Below an exoskeleton's strut, this link joins the ankle pivot to the foot plate; 40 a year. Take the pivot's axis and the plane where the link meets the ankle fitting as datum. A shoulder bolt with an M8 thread 13 long forms the pivot. An 8 mm pin, 30 below, limits the pitch in a slot of the fitting. The strut, 30 thick, bulges 5 inboard past that plane. The bulge ends 16 below the pivot, and has a notch 20 wide round the bolt. The foot rolls 15 degrees each way on a 6 mm pin that runs fore and aft, 73 below the pivot and 6.5 inboard, between fork ears 24 apart. The fork's floor is 10 inboard of that pin, with edges 12.2 above and below it, and must stop the roll. The ground is 25 below the pin. The load is about 190 N downward, with grit and dust.

The strut decides the shape: it bulges 5 mm past the mounting plane, so the plate lies 6 mm back and two round bosses reach over to the fitting, at the bolt and at the stop pin. Plate and boss together are 13 thick, which uses the bolt's whole thread.

The plate is 7 x 21.8. While the roll is short of its stop, the load passes through the roll pin. With the leg upright that is 3 mm off the plate's middle: 190 x 3 / 178 = 3 MPa. With the leg leaning 15 degrees it is 73 x sin 15 + 3 x cos 15 = 22 mm off at the bolt: 190 x 22 / 178 = 23 MPa. 7075 yields near 500, so thread and bearing lengths set the thickness, not bending. I mill it from 7075, for strong threads and a firm press fit on the stop pin (hole 7.98).

At the roll pin a knuckle brings the depth to 13, with 2.5 mm round an 8 mm bore for two flanged bronze bushes. With their 1 mm flanges the width is 23.8, which leaves 0.2 between the ears.

The plate runs 16 below that pin. The fork's edge meets it 14.4 along at 15 degrees, so the stop needs no extra piece, and 9 mm remain to the ground with the leg upright, 7.9 at the stop.

The part in CadQuery (millimetres):

```python
"""Ankle bracket. About the ankle axis (z), y up; z = 0 is the plane that meets the ankle fitting, and the part lies inboard of it, toward -z."""

import cadquery as cq

ANKLE_Z = 98
SMALL_LEAD = 0.3
FIT = 0.02  # a reamed hole is this much under what is pressed in, or over what slides in
SHOULDER_SCREW = (10, 20, 8, 13, 16, 7)  # ISO 7379: shoulder and its length, thread and its length, head and its height
ANKLE_STOP_R = 30
ANKLE_STOP = (8, 40)
BRACKET_T, BRACKET_W = 7, 21.8
BRACKET_BOSS, BRACKET_BOSSES = 6, (16, 14)  # they reach past the strut's bulge to the ankle fitting, at the bolt and at the stop pin
ROLL_Z, KNUCKLE_H, BRACKET_TAIL = 25, 16, 16  # the foot rolls about a pin through the bracket's lower end, and stays flat when the leg leans
ROLL_PIN, ROLL_PLAY = (6, 40), 0.03  # the bushes are sized in line with a mandrel after pressing, and run on the dowel
ROLL_BUSH = (ROLL_PIN[0] + ROLL_PLAY, 8, 8, 12, 1)
BRACKET_BACK = -BRACKET_BOSS - BRACKET_T

bottom = ROLL_Z - ANKLE_Z - BRACKET_TAIL

bracket = (
    cq.Workplane("XY", origin=(0, 0, BRACKET_BACK))
    .moveTo(-BRACKET_W / 2, 0)
    .threePointArc((0, BRACKET_W / 2), (BRACKET_W / 2, 0))
    .lineTo(BRACKET_W / 2, bottom)
    .lineTo(-BRACKET_W / 2, bottom)
    .close()
    .extrude(BRACKET_T)
    .edges("|Z and <Y")
    .fillet(1.5)
)

for y, boss in zip((0, -ANKLE_STOP_R), BRACKET_BOSSES):
    bracket = bracket.union(cq.Workplane("XY").center(0, y).circle(boss / 2).extrude(-BRACKET_BOSS))

holes = (
    cq.Workplane("XY")
    .circle(SHOULDER_SCREW[2] / 2)
    .moveTo(0, -ANKLE_STOP_R)
    .circle((ANKLE_STOP[0] - FIT) / 2)
    .extrude(BRACKET_BACK)
)
knuckle = (
    cq.Workplane("XY")
    .center(0, ROLL_Z - ANKLE_Z)
    .rect(BRACKET_W, KNUCKLE_H)
    .extrude(-BRACKET_BOSS)
)
roll_bore = (
    cq.Workplane("YZ", origin=(0, ROLL_Z - ANKLE_Z, BRACKET_BACK / 2))
    .circle(ROLL_BUSH[1] / 2)
    .extrude(BRACKET_W, both=True)
)

bracket = bracket.cut(holes).union(knuckle).cut(roll_bore)
result = bracket.faces("<X or >X").edges("%CIRCLE").chamfer(SMALL_LEAD)
```
